Between a small motor and a worm shaft sit two steel hubs that never line up perfectly. The piece between them passes on the torque.

- Each hub has one tongue across its 17 mm face, 3.96 mm wide and 2.5 mm high, broken in the middle by an 8 mm bore. The two tongues stand at right angles.
- The hub faces, without their tongues, are 7 mm apart.
- The shafts may be offset by 0.3 mm.
- Torque 0.064 N m at up to 3,600 rpm, in both directions.
- It gets no lubrication and should run quietly. It should go in without fastenings as the motor is fitted.
- 3,000 are needed a year.

With a 0.3 mm offset, the middle piece slides on both tongues at every turn. Acetal slides dry on steel and runs quietly, so I part the disc from 17 mm rod and slot it.

Each face has a slot 4 mm wide and 2.5 mm deep, and the two cross at 90°. The 0.04 mm of play lets the tongues slide with little backlash. The disc is 6.7 mm thick in a 7 mm gap, so it floats and puts no thrust on the bearings. A web of 1.7 mm remains between the slots.

The pressure on the flanks is low: 6 × 64 N mm / (2.5 × 17²) = 0.5 MPa at the rim, and little more with the bore's gap in the tongues. The hubs trap the disc, so it needs no fastening. Its edges are chamfered by 0.5 mm.

The part in build123d (millimetres):

```python
"""Coupling disc."""

from build123d import *

COUPLING_D = 17
COUPLING_GAP = 7
COUPLING_SLOT = 4
COUPLING_TONGUE = 2.5


def outline(corners, plane=Plane.XY):
    """A polygon; a corner's third number is its radius."""
    with BuildSketch(plane) as sketch:
        with BuildLine():
            Polyline([c[:2] for c in corners], close=True)
        make_face()
        for u, v, radius in (c for c in corners if len(c) == 3):
            fillet(sketch.vertices().sort_by_distance((u, v, 0))[0], radius)
    return sketch.sketch


def turn(profile, place=Pos(), mode=Mode.ADD):
    """Revolves (radius, z) corners about the z of place."""
    revolve(place * outline(profile, Plane.XZ), Axis.Z.located(place), mode=mode)


def tube_profile(bore, d, z0, z1, edge=0.5):
    inner, outer = bore / 2, d / 2
    skin = [(outer - edge, z0), (outer, z0 + edge), (outer, z1 - edge), (outer - edge, z1)]
    return skin + ([(inner + edge, z1), (inner, z1 - edge), (inner, z0 + edge), (inner + edge, z0)] if bore else [(0, z1), (0, z0)])


DISC_HALF = COUPLING_GAP / 2 - 0.15
COUPLING_DISC = tube_profile(0, COUPLING_D, -DISC_HALF, DISC_HALF)

with BuildPart() as disc:
    turn(COUPLING_DISC)
    with Locations(Pos(0, 0, DISC_HALF), Pos(0, 0, -DISC_HALF) * Rot(0, 0, 90)):
        Box(2 * COUPLING_D, COUPLING_SLOT, 2 * COUPLING_TONGUE, mode=Mode.SUBTRACT)

result = disc.part
```
